- The operator steers, pushes and pulls a 500 kg walk-behind machine by this bar.
- It crosses the end of a tiller made of two 4 mm side plates, whose outer faces are 64 mm apart.
- Each end takes a rubber grip for a 22 mm bar, 115 mm long inside.
- Between grip and tiller, each side carries a switch housing: clamp for a 22 mm bar, 46 mm wide, centred 95 mm from the middle. Its cable needs finger room next to the tiller.
- Whole width at most 600 mm, so that hands stay inside the machine's width.
- Someone may lean on one grip with 500 N.
- Indoor use, gloved hands; 150 a year.

Grips and clamps settle the outside at 22 mm, which leaves length and wall to choose.

From the middle outward, the switch housing ends at 118 mm. Leaving 2 mm and adding the 115 mm grip gives 235 mm, so the bar is 470 mm long. Between tiller and housing 40 mm stay free for the cable.

A force of 500 N at mid-grip acts 145 mm outside the tiller plate: 73 N·m. A wall of 3 mm gives 753 mm³ and 97 MPa, well inside S355. It also keeps the clamps from denting the tube.

The bar is straight, so it is simply sawn from tube. It slides through both side plates and is welded there. A bent bar would need a bending step and could not be pushed through. The grips close the open ends.

The model, in CadQuery:

```python
"""Handlebar, along z from one end at the origin; its middle, where the tiller sits, is at z = 235."""

import cadquery as cq

BAR_D = 22
BAR_WALL = 3
BAR_HALF = 235

outside = BAR_D
bore = BAR_D - 2 * BAR_WALL
length = 2 * BAR_HALF

result = cq.Workplane("XY").circle(outside / 2).circle(bore / 2).extrude(length)
```
